Two struts, one on each side, steady the control post of a rail cart against sideways pushes of 200 N at 900 mm above the deck. Each starts on the 2 mm deck sheet, where a 6 mm vent 228 mm from the post's axis must open into it and a 30 mm wide tube lies underneath, and ends on the post's flat side, 25 mm from that axis and 25 mm wide, anywhere between 200 and 400 mm up. Crates slide about beside it and may strike it halfway with 500 N; the cart works in damp air, and 800 struts are needed a year.

The crate matters more than the push. Leaning 36 degrees from upright, the strut is 345 mm long on its axis and reaches the post 279 mm up. A 500 N blow halfway gives 500 × 0.345 / 4 = 43 N m. Mild steel tube of 20 × 20 × 1.5 mm has a section modulus of about 600 mm³, which makes 72 MPa.

If one strut took the whole push, it would carry 180 N m / 0.279 m / sin 36° = 1.1 kN, only 10 MPa along the tube.

The 20 mm width fits on the post's 25 mm side, with room for a weld along both edges, and on the tube below the deck. Both ends are plain saw cuts, one to lie flat on the deck and one flat on the post. The hollow foot surrounds the vent, so the closed tube can breathe, along the joint under the sheet, while it is welded.

The part in FreeCAD (millimetres):

```python
"""Brace, drawn along z; its axis meets the deck at the origin. In place it leans 36 degrees toward -x, where the post (here the mast) stands."""

import math
import FreeCAD as App
import Part
from FreeCAD import Vector

MAST_W = 50
BRACE, BRACE_WALL, BRACE_R, BRACE_FOOT, BRACE_ANGLE = 20, 1.5, 2.5, 228, 36
BRACE_L = (BRACE_FOOT - MAST_W / 2) / math.sin(math.radians(BRACE_ANGLE))


def rounded_rectangle(width, depth, radius):
    x, y = width / 2 - radius, depth / 2 - radius
    centres = [Vector(x, y, 0), Vector(-x, y, 0), Vector(-x, -y, 0), Vector(x, -y, 0)]
    arcs = [
        Part.makeCircle(radius, c, Vector(0, 0, 1), 90 * i, 90 * (i + 1))
        for i, c in enumerate(centres)
    ]
    edges = []
    for arc, following in zip(arcs, arcs[1:] + arcs[:1]):
        start = arc.valueAt(arc.LastParameter)
        end = following.valueAt(following.FirstParameter)
        edges += [arc, Part.makeLine(start, end)]
    return Part.Face(Part.Wire(edges))


def box_section(width, depth, wall, radius):
    outer = rounded_rectangle(width, depth, radius)
    inner = rounded_rectangle(width - 2 * wall, depth - 2 * wall, radius - wall)
    return outer.cut(inner).Faces[0]


section = box_section(BRACE, BRACE, BRACE_WALL, BRACE_R)
section.translate(Vector(0, 0, -BRACE))
tube = section.extrude(Vector(0, 0, BRACE_L + 2 * BRACE))

# side view of the length that stays between the two mitres
slope = math.tan(math.radians(BRACE_ANGLE))
side = Part.makePolygon([
    Vector(-BRACE, -BRACE, BRACE * slope),  # foot
    Vector(BRACE, -BRACE, -BRACE * slope),
    Vector(BRACE, -BRACE, BRACE_L + BRACE / slope),  # against the mast
    Vector(-BRACE, -BRACE, BRACE_L - BRACE / slope),
    Vector(-BRACE, -BRACE, BRACE * slope),
])
brace = tube.common(Part.Face(side).extrude(Vector(0, 2 * BRACE, 0)))

result = brace
Part.show(result)
```
